A carrier is lifted by eyes at the ends of its side plates. At the rear, each plate runs on past the deck's clipped corner, and the slings try to bend it inward. This part stays it.

Datum: the upright corner line where the side plate's inner face meets the outer face of the corner plate.

- Side plate: 4 mm steel, straight on from the corner. Round the eye a 10 mm doubler is welded to its outer face, with a tail that narrows toward the corner; it stiffens the arm that stays free. The eye's centre is 107 mm away, and its 72 mm hole must stay free for a shackle.
- Corner plate: 4 mm steel, leading off at 44.3° from the side plate, with 290 mm of free length.
- One sling pulls 5.1 kN at 45°, of which 1.55 kN acts inward at the eye.
- Outdoors and powder coated, within reach of hands. The edge tumbler takes pieces up to 300 mm.
- Quantity: 50 a year.

The inward pull bends a thin plate about its weak axis, while a flat plate laid across the corner meets it edge-on. So the part is a level web between the two plates, laser-cut from 6 mm S355 and welded along both.

Its short leg runs 58 mm along the side plate. That cuts the free arm to the eye's centre from 107 to 49 mm, and stops 13 mm before the hole.

The long leg follows the corner plate for 265 mm. It spreads the pull over most of that plate instead of pressing on one spot near the corner.

The far tip is cut off 14 mm wide, because a feathered point would burn away in welding. At about 266 mm overall the piece still fits the tumbler, which breaks its edges for the coat and for hands.

The part in build123d (millimetres):

```python
"""Eye gusset."""

from functools import cache
from build123d import *

DECK_Z, DECK_FRONT, DECK_REAR, DECK_HALF = 845, -1355, 1565, 700
FRONT_CLIP, REAR_CLIP = (115, 145), (215, 210)
PANEL_T = 3
EYE_GUSSET_T, EYE_GUSSET_SIDE, EYE_GUSSET_WING = 6, 58, 265  # stays a rear eye against the slings' inward pull
UP = (0, 0, 1)


def edges_of(loop):
    return list(zip(loop, loop[1:] + loop[:1]))


def inset(loop, normal, amounts):
    """Each edge of an anticlockwise outline, moved inward by its own amount: (start, end)."""
    ways = [(b - a).normalized() for a, b in edges_of(loop)]

    def corner(point, own, other):
        moved, across = point + normal.cross(ways[own]) * amounts[own], normal.cross(ways[other])
        skew = ways[own].dot(across)
        return moved if abs(skew) < 1e-6 else moved + ways[own] * ((amounts[other] - (moved - point).dot(across)) / skew)

    return [(corner(a, k, k - 1), corner(b, k, (k + 1) % len(loop))) for k, (a, b) in enumerate(edges_of(loop))]


def deck_outline(amounts=0, z=DECK_Z):
    """The deck's eight corners, anticlockwise from the front end of the left edge, moved inward."""
    left = [(DECK_FRONT, FRONT_CLIP[1] - DECK_HALF), (DECK_FRONT + FRONT_CLIP[0], -DECK_HALF), (DECK_REAR - REAR_CLIP[0], -DECK_HALF), (DECK_REAR, REAR_CLIP[1] - DECK_HALF)]
    loop = [Vector(x, y, z) for x, y in left[1:] + [(x, -y) for x, y in left[::-1]] + left[:1]]
    return [tuple(a) for a, _ in inset(loop, Vector(UP), amounts if isinstance(amounts, tuple) else [amounts] * 8)]


def wing_ends(way, s, z):
    """The outer face of a clipped corner, from the side plate to the end plate."""
    corners = [Vector(p) for p in deck_outline(PANEL_T, z) if way * p[0] > 0 and s * p[1] > 0]
    return sorted(corners, key=lambda p: way * p.X)


@cache
def make_eye_gusset():
    """Drawn for the left side, about the corner between the side plate and the corner plate, here called the wing."""
    side, end = wing_ends(1, -1, 0)
    tip = (end - side).normalized() * EYE_GUSSET_WING
    with BuildPart() as gusset:
        with BuildSketch():
            Polygon((0, 0), (EYE_GUSSET_SIDE, 0), (tip.X + 10, tip.Y - 10), (tip.X, tip.Y), align=None)
        extrude(amount=EYE_GUSSET_T / 2, both=True)
    return gusset.part


result = make_eye_gusset()
```
